- Closes the open side of a small suction impeller and turns with it at 28,000 rpm.
- Datum: fan axis and the fixed inlet plate's upper face; heights are upward.
- Inlet spigot on that plate: 24.4 mm outside, 2.5 mm high. Air enters through it and must not leak back around it.
- Impeller: nine backward-curved blades of 30 % glass-filled nylon 6, from radius 13.7 to 27.7 mm. Their free ends are 1.1 mm thick, at height 2.8 mm.
- Casing bore: 64.4 mm.
- The wheel is balanced in two planes to G 6.3; this part must provide the lower plane.
- Damp air, 0 to 40 °C. 60,000 a year.

At 28,000 rpm the rim, 57.8 mm across, moves at 85 m/s. A plain disc of glass-filled nylon then sees about 0.84 x 1,360 x 85² = 8 MPa around its eye, which leaves ample room for the grooves. The same nylon as the blades also lets the two be welded.

The plate is 1.5 mm thick. Nine grooves, 0.4 mm deep and shaped like the blade ends, centre it on the impeller before welding.

The eye is 25.6 mm across and turns around the fixed spigot with 0.6 mm clearance. A lip 0.9 mm deep lengthens that gap to 1.7 mm, which slows the leak back to the inlet. The lip still clears the plate by 0.8 mm.

A ring at radius 25 to 27 mm, 0.7 mm high, is spare stock. Balancing mills it away and leaves the plate whole. Every feature faces up or down, so the mould needs no slides.

CAD program (CadQuery, mm):

```python
"""Impeller shroud. The blades wedge in its grooves, which centre it; their energy directors are drawn as melted.
The fan axis is z, and the inlet plate's upper face lies at z = 42.5."""

import math
import cadquery as cq

def cos(degrees):
    return math.cos(math.radians(degrees))


def polar(radius, degrees):
    return radius * cos(degrees), radius * cos(degrees - 90)


DRAFT = 1
IMPELLER_D, SHROUD_Z, BLADE_Z, PLATE_T, BLADES, EYE_D = 56, 44.2, (45.3, 50.5), 1.5, 9, 25.6
BALANCE_R, BALANCE_H = (25, 27), 0.7  # a ring on each side of the impeller is stock for balancing


def turned(*outline):
    """A closed outline of (radius, z), revolved about z."""
    return cq.Workplane("XZ").polyline(outline).close().revolve(360, (0, 0, 0), (0, 1, 0))


def upright(point, direction):
    """A workplane through the point, with x along the direction and y along z."""
    return cq.Workplane(cq.Plane(origin=point, xDir=direction, normal=direction.cross(cq.Vector(0, 0, 1))))


def blade():
    start = cq.Vector(*polar(EYE_D / 2 + 1.5, 0))
    middle = cq.Vector(*polar(20.5, 31))
    end = cq.Vector(*polar(IMPELLER_D / 2 - 0.9, 58))
    centre = cq.Edge.makeThreePointArc(start, middle, end).arcCenter()
    to_start, to_end = start - centre, end - centre
    radius, sweep = to_start.Length, math.degrees(to_start.getAngle(to_end))

    bottom, top = BLADE_Z
    wide = 1.3 / 2
    narrow = wide - (top - bottom) * math.tan(math.radians(DRAFT))
    section = [(-narrow, bottom), (narrow, bottom), (wide, top), (-wide, top)]
    half = [(0, bottom), (narrow, bottom), (wide, top), (0, top)]

    body = upright(start, to_start).polyline(section).close().revolve(sweep, (-radius, 0, 0), (-radius, 1, 0))
    # rounded ends
    for point, direction in ((start, to_start * -1), (end, to_end)):
        body = body.union(upright(point, direction).polyline(half).close().revolve(180, (0, 0, 0), (0, 1, 0)))
    return body


def balance_ring(foot, top):
    return turned((BALANCE_R[0], foot), (BALANCE_R[1], foot), (BALANCE_R[1] - 0.1, top), (BALANCE_R[0] + 0.1, top))


eye, tip, top = EYE_D / 2, IMPELLER_D / 2 + 0.9, SHROUD_Z + PLATE_T
shroud = turned(
    (eye, SHROUD_Z - 0.9), (eye + 1.2, SHROUD_Z - 0.9), (eye + 1.3, SHROUD_Z), (tip, SHROUD_Z), (tip, top), (eye, top)
).union(balance_ring(SHROUD_Z, SHROUD_Z - BALANCE_H))

groove = blade()
for i in range(BLADES):
    shroud = shroud.cut(groove.rotate((0, 0, 0), (0, 0, 1), i * 360 / BLADES))

result = shroud
```
